- The white, glossy top shell of a small desk vacuum shaped as a robot's head. It covers motor, cell and board, and must lift off without wires.
- Datum: its rim, z = 0, on the axis; +X is the face. The body below is 80 mm across; the crown may reach z = 35.
- Locators on the body, 1.5 mm high: arcs of 37.15 mm outer radius, behind the visor, centre the shell from inside its rim; a collar of 4.5 mm bore round the front screw boss keeps it from turning.
- Three 2 mm thread-forming screws come up on radius 30, at 0°, 120° and 240°, to z = 7.
- Visor: 1.5 mm thick, ahead of a flat arc at x = 14.1; 2 mm pegs at (22, 0) and (22, ±20), headed inside at z = 16.4, 8.2 and 8.2. Lamp tubes of 6.4 mm at (27.8, ±11.5).
- Button: 11 mm, on the axis, face at z = 26.6; flange 13.4 mm, top at 23.2.
- USB Micro-B socket: axis z = 20, mouth at x = −21.25, back at −16.2. Plug body up to 10.6 x 8.5 mm.
- Cell: top at z = 13.7 under x = −20; hold it down at y = ±13 through 1 mm foam.
- 50,000 a year.

A glossy shell with many inside fixings suits moulded ABS from a polished cavity, parted at the rim. Only the charging port lies across the pull, so one slide is enough.

The skin is a flattened ellipsoid, 78.8 mm across at the rim and 27 high, which leaves a narrow edge of the body in view. Walls are 2 mm, and 1.1 mm round the plug's pocket. Over the socket a niche thins the shell to 0.8 mm, and the lip above the port is only 0.45 to 0.6 mm high at the pocket's face. That is the shell's weakest spot: the first mouldings must show that it fills, and that it bears a plug aimed too high. Under the visor a recess of 1.55 mm keeps 1.6 mm of wall behind it.

The plug's pocket is 11.2 mm wide with its floor at z = 15.6: 0.3 mm a side and 0.15 below the largest plug body. Two ribs stand 0.25 mm behind the socket and stop it if a push moves it.

The button's hole is 11.4 mm. A collar ends at z = 23.6, keeps the flange in, and carries a key that holds the sign straight.

Screw bosses are 4.1 mm with 1.6 mm pilots, 11 mm deep at the front, where the recess takes height, and 13 at the others. Ribs end at z = 14.4 and squeeze the cell's foam by 0.3 mm.

The model, in CadQuery:

```python
"""Dome."""

import math
import cadquery as cq

BODY_R = 40
BRUSH_H, CUP_H, BODY_H, DOME_H = 4, 14, 15, 27  # heights
WALL = 2
INNER_WALL = 1.6
THIN_RIB = 1
DRAFT = 1
SHUT_OFF, SLIGHT_DRAFT = 3, 0.6  # draft where steel meets steel, and on pins and tall ribs
PLAY = 0.2
SLIP = 0.05
LEAD_IN = 0.4
SKIN_A, SKIN_B, SKIN_DROP = 40.2, 35, 7  # half axes of the skin's ellipse, and its centre under the rim
CROWN_R, DISH_R, DISH_FLOOR_R = 9.5, 9.3, 7.3  # shallow dish round the button
DISH_DEPTH = 0.6
GROOVE_R, GROOVE_DEPTH = 0.6, 0.3
PANEL_X, PANEL_W, PANEL_SIDE, PANEL_ANGLE, PANEL_CORNER = -19.2, 13.4, 19.6, 20.5, 1.5
POCKET_X, POCKET_W, POCKET_CORNER = -22.6, 11.2, 0.7
POCKET_FLOOR, POCKET_WALL = 15.6, 1.1  # takes the largest USB Micro-B plug body, 10.6 x 8.5
PORT_W, PORT_H, PORT_Z, PORT_CORNER = 8, 2.6, 20, 0.6  # opening for the Micro-B plug's shell, 6.85 x 1.8
BACKING_L, BACKING_PITCH, BACKING_Z = 3.5, 4, 19.6  # two ribs behind the socket take the plug's push
BUTTON_HOLE = 11.4
COLLAR_D, COLLAR_Z, KEY_W, KEY_H = 14, 23.6, 1.2, 1.8  # button guide; it leaves the flange 0.4 of free play
FACE_X = 14.1
FACE_R = 165
VISOR_T = 1.5
VISOR_PLAY = 0.05
RECESS = VISOR_T + VISOR_PLAY
EYES = [(27.8, 11.5), (27.8, -11.5)]
EYE_TUBE_D = 6.4
STAKES = [(22, 0, 16.4), (22, 20, 8.2), (22, -20, 8.2)]  # x, y and the level of the head
STAKE_D = 2
STAKE_PAD_D = 5
CASE_SCREW_R = 30
SCREW_D = 2
PILOT_D = 1.6
BOSS_D = 4.1
CASE_PILOT_DEPTHS = (11, 13, 13)
LOCATOR_H = 1.5
CRADLE_Y = 13
CELL_D = 13.5
CELL_X = -20
TAPE_T = 1
TAPE_WELL = 0.5
CELL_PAD_W, CELL_PAD_L, SQUEEZE = 6, 7, 0.3  # foam pads on top of the cell; they and the foam tape under it are each squeezed by so much
SOCKET_W, SOCKET_H, SOCKET_FRONT, SOCKET_BACK = 7.5, 2.45, 2.15, 2.9  # USB Micro-B receptacle, measured from its legs
SOCKET_X = -19.1
SOCKET_PLAY = 0.25
SEAM_Z = BRUSH_H + CUP_H
RIM_Z = SEAM_Z + BODY_H
TOP_Z = RIM_Z + DOME_H
TAPE_Z = RIM_Z - TAPE_WELL
CELL_Z = TAPE_Z + TAPE_T - SQUEEZE + CELL_D / 2
CLAMP_Z = CELL_Z + CELL_D / 2 + TAPE_T - SQUEEZE


def lean(height, angle=DRAFT):
    """How far a drafted wall of that height leans."""
    return height * math.tan(math.radians(angle))


def polar(radius, angle):
    return radius * math.cos(math.radians(angle)), radius * math.sin(math.radians(angle))


CASE_SCREWS = [polar(CASE_SCREW_R, 120 * k) for k in range(3)]
CELL_PADS = [(CELL_X, CRADLE_Y), (CELL_X, -CRADLE_Y)]


def turned(*profile):
    """A body of revolution about Z from (radius, z) corners."""
    return cq.Workplane("XZ").polyline(profile).close().revolve(360, (0, 0, 0), (0, 1, 0))


def flared(length, width, height, angle=SLIGHT_DRAFT):
    """A block with sharp corners that widens away from the XY plane; a negative height goes down."""
    spread = 2 * lean(abs(height), angle)
    return (
        cq.Workplane("XY")
        .rect(length, width)
        .workplane(offset=height)
        .rect(length + spread, width + spread)
        .loft(ruled=True)
    )


def pin(diameter, tip, root, angle=DRAFT):
    """A drafted boss or core pin that has this diameter at level tip and grows toward level root."""
    return turned((0, tip), (diameter / 2, tip), (diameter / 2 + lean(abs(root - tip), angle), root), (0, root))


def pilot_hole(depth):
    """Cored hole for a thread-forming screw, with its lead-in."""
    mouth = PILOT_D / 2 + 0.03
    return turned((0, 0), ((SCREW_D + PLAY) / 2, 0), (mouth, LEAD_IN), (mouth - lean(depth, SLIGHT_DRAFT), depth), (0, depth))


def skin(depth=0.0, below=0.0):
    """The head's solid form, so far under its skin, carried on so far below the rim."""
    a, b, top = SKIN_A - depth, SKIN_B - depth, DOME_H - depth
    low, high = math.asin((SKIN_DROP - below) / b), math.asin((SKIN_DROP + top) / b)
    return (
        cq.Workplane("YZ")
        .moveTo(0, -below)
        .lineTo(a * math.cos(low), -below)
        .ellipseArc(a, b, math.degrees(low), math.degrees(high))
        .lineTo(0, top)
        .close()
        .revolve(360, (0, 0, 0), (0, 1, 0))
    )


def face_zone(grow=0.0):
    """All that lies ahead of the visor's upper edge, moved back by grow."""
    bottom, top = FACE_R + grow - lean(DOME_H), FACE_R + grow + lean(4)
    return turned((0, -2), (bottom, -2), (top, DOME_H + 2), (0, DOME_H + 2)).translate((FACE_X + FACE_R, 0, 0))


def pocket_block(wall=0.0):
    """The charging pocket with its rounded floor, grown by a wall."""
    front = POCKET_X + wall - lean(PORT_Z - POCKET_FLOOR + wall)
    outline = cq.Sketch().rect(BODY_R, POCKET_W + 2 * wall).vertices().fillet(POCKET_CORNER + wall)
    return (
        cq.Workplane("XY", origin=(front - BODY_R / 2, 0, POCKET_FLOOR - wall))
        .placeSketch(outline)
        .extrude(DOME_H, taper=-DRAFT)
        .faces("<Z")
        .edges()
        .fillet(POCKET_CORNER - PLAY + wall)
    )


def dome_room(share=1.0):
    """The room inside the dome, leaving this share of each wall outside it."""
    # A niche over the socket
    length = SOCKET_FRONT + SOCKET_BACK
    niche = flared(length, SOCKET_W + 2 * SOCKET_PLAY * (2 - share), -SOCKET_H, SHUT_OFF).translate(
        (POCKET_X + length / 2, 0, PORT_Z + SOCKET_H / 2 + PLAY * (2 - share))
    )
    return (
        skin(WALL * share, 1)
        .cut(face_zone(INNER_WALL * share))
        .union(skin(RECESS + INNER_WALL * share, 1))
        .union(niche)
        .cut(pocket_block(POCKET_WALL * share))
    )


def port_cutter():
    """The opening through the pocket's wall; it widens outward to lead the plug in."""
    return (
        cq.Workplane("ZY", origin=(POCKET_X + POCKET_WALL + SLIP, 0, PORT_Z))
        .placeSketch(cq.Sketch().rect(PORT_H, PORT_W).vertices().fillet(PORT_CORNER))
        .extrude(POCKET_WALL + PLAY, taper=-SHUT_OFF)
    )


def over_skin(x, y):
    """Where the centre of a groove's round bottom lies, over this point of the plan."""
    a, b = SKIN_A + GROOVE_R - GROOVE_DEPTH, SKIN_B + GROOVE_R - GROOVE_DEPTH
    return cq.Vector(x, y, b * math.sqrt(1 - (x * x + y * y) / a**2) - SKIN_DROP)


def grooves():
    """Styling grooves: round the rear panel, and along the centre line on both sides of the crown."""
    def side(run):
        dx, dy = polar(run, 180 - PANEL_ANGLE)
        return over_skin(PANEL_X + dx, PANEL_W / 2 + dy)

    corner, cut = side(0), lean(PANEL_CORNER, (90 - PANEL_ANGLE) / 2)
    inward, outward = [(point - corner).normalized() for point in (over_skin(PANEL_X, PANEL_W / 2 - 0.01), side(0.01))]
    end = corner + inward * cut
    half = [cq.Edge.makeTangentArc(end, inward * -1, corner + outward * cut)]
    for run in (PANEL_SIDE / 2, PANEL_SIDE):
        half.append(cq.Edge.makeTangentArc(half[-1].endPoint(), half[-1].tangentAt(1), side(run)))
    across = cq.Edge.makeTangentArc(end, inward, cq.Vector(end.x, -end.y, end.z))
    paths = [cq.Wire.assembleEdges([*reversed(half), across, *(arc.mirror("XZ") for arc in half)])]
    for start, end in ((PANEL_X, 3 - CROWN_R), (CROWN_R - 3, FACE_X + 1)):
        line = cq.Edge.makeThreePointArc(over_skin(start, 0), over_skin((start + end) / 2, 0), over_skin(end, 0))
        paths.append(cq.Wire.assembleEdges([line]))
    return [
        cq.Workplane(cq.Plane(origin=path.startPoint(), normal=path.tangentAt(0)))
        .circle(GROOVE_R)
        .sweep(path, transition="transformed")
        for path in paths
    ]


recess = face_zone().cut(skin(RECESS, 1))
floor = DOME_H - DISH_DEPTH
dish = (
    cq.Workplane("XZ")
    .moveTo(0, floor)
    .lineTo(DISH_FLOOR_R, floor)
    .tangentArcPoint((DISH_R, DOME_H), relative=False)
    .lineTo(DISH_R, DOME_H + 1)
    .lineTo(0, DOME_H + 1)
    .close()
    .revolve(360, (0, 0, 0), (0, 1, 0))
)

# Ribs behind the socket and over the cell, bosses, stake pads and the button's collar, all ending inside the wall
backing = (
    flared(BACKING_L, THIN_RIB, DOME_H - BACKING_Z)
    .faces("<Z")
    .edges("<X")
    .chamfer(LEAD_IN)
    .translate((SOCKET_X + SOCKET_BACK + SOCKET_PLAY + BACKING_L / 2, BACKING_PITCH / 2, BACKING_Z))
)
inside = backing.union(backing.mirror("XZ"))
for x, y in CELL_PADS:
    web = flared(THIN_RIB, CELL_PAD_L / 2, TOP_Z - CLAMP_Z)
    inside = inside.union(web.translate((x, y, CLAMP_Z - RIM_Z)))
    for dy in (-CELL_PAD_L / 4, CELL_PAD_L / 4):
        rib = flared(CELL_PAD_W - 2 * LEAD_IN, THIN_RIB, TOP_Z - CLAMP_Z)
        inside = inside.union(rib.translate((x, y + dy, CLAMP_Z - RIM_Z)))
for x, y in CASE_SCREWS:
    inside = inside.union(pin(BOSS_D, 0, DOME_H, SLIGHT_DRAFT).translate((x, y, 0)))
locator = flared(BODY_R - CASE_SCREW_R, THIN_RIB, DOME_H).translate(((BODY_R + CASE_SCREW_R) / 2, 0, LOCATOR_H + 1))
for k in range(3):
    inside = inside.union(locator.rotate((0, 0, 0), (0, 0, 1), 120 * k))
for x, y, level in STAKES:
    inside = inside.union(pin(STAKE_PAD_D, level, DOME_H).translate((x, y, 0)))
key = cq.Workplane("XY", origin=(BUTTON_HOLE / 2 + PLAY + THIN_RIB / 2, 0, COLLAR_Z - KEY_H)).box(
    THIN_RIB, KEY_W, KEY_H, centered=(True, True, False)
)
inside = inside.union(pin(COLLAR_D, COLLAR_Z, DOME_H)).union(key).intersect(dome_room(0.5))

dome = skin()
for cutter in (recess, pocket_block(), dish, *grooves()):
    dome = dome.cut(cutter)
dome = (
    dome.cut(dome_room())
    .union(inside)
    .cut(pin(BUTTON_HOLE, floor, COLLAR_Z))
    .cut(port_cutter())
)
for (x, y), depth in zip(CASE_SCREWS, CASE_PILOT_DEPTHS):
    dome = dome.cut(pilot_hole(depth).translate((x, y, 0)))
for x, y in EYES:
    dome = dome.cut(pin(EYE_TUBE_D + 2 * PLAY, 1, DOME_H).translate((x, y, 0)))
for x, y, level in STAKES:
    dome = dome.cut(pin(STAKE_D + PLAY, level, DOME_H, SLIGHT_DRAFT).translate((x, y, 0)))

result = dome
```
